A movable outdoor substation stands on a skid with two long steel runners. This part ties the runners together and carries the floor between them.

- The runners' flat inner faces are 1300 mm apart. Their tops are level with the floor's underside, which is the datum for heights.
- One member lies under each end of the floor. A third lies under the joint between two 3 mm floor sheets and has to support both edges.
- At the floor's ends, flat corner plates 165 mm wide and 160 mm high stand against the member's outer side, from the datum down.
- An earth bar passes underneath, with its top 172 mm below the datum.
- Load: the 600 kg switch bay and 2.4 kN of snow on its roof, 8.3 kN together. Assume that one member takes it all at mid-span.
- It lives outdoors, in rain and mud.
- 120 are needed a year, three for each skid.

The member is a beam 1300 mm long between two flat faces, so I saw it square from rolled channel. S235 welds well to the runners, and no tool is needed.

The channel is 160 × 65, drawn with 8 mm walls throughout. The rolled section to order is UPN 160: its web is 7.5 mm and its flanges are 10.5 mm, tapered inside. Its outside is the same, and its section modulus of 116,000 mm³ is above that of the drawn shape, which I use below. Its depth matches the corner plates and leaves 12 mm above the earth bar. The section modulus is (65 × 160³ − 57 × 144³)/(6 × 160) = 100,000 mm³. With 8.3 kN at mid-span the stress is 8300 × 1300/4/100,000 = 27 MPa, so strength doesn't decide the section.

The 65 mm flange does the work under the floor joint: centred there, it gives each sheet a seat of 32.5 mm. The flat back faces outward at the floor's ends, where the corner plates lie against it. The open side lets paint reach the inside after welding.

The part in OpenSCAD (millimetres):

```openscad
// Cross member, along x. z = 0 is at its mid-height, 80 mm below the floor's underside.

$fn = 96;

runner_gap = 1300;
cross_h = 160;
cross_w = 65;
cross_t = 8;

// A rolled channel: its back on the y axis, its flanges along x.
module channel(height, width, t) {
    half = [[0, height / 2], [width, height / 2], [width, height / 2 - t], [t, height / 2 - t]];
    polygon(concat(half, [for (i = [3:-1:0]) [half[i][0], -half[i][1]]]));
}

rotate([90, 0, 90])
    linear_extrude(height = runner_gap, center = true)
        channel(cross_h, cross_w, cross_t);
```
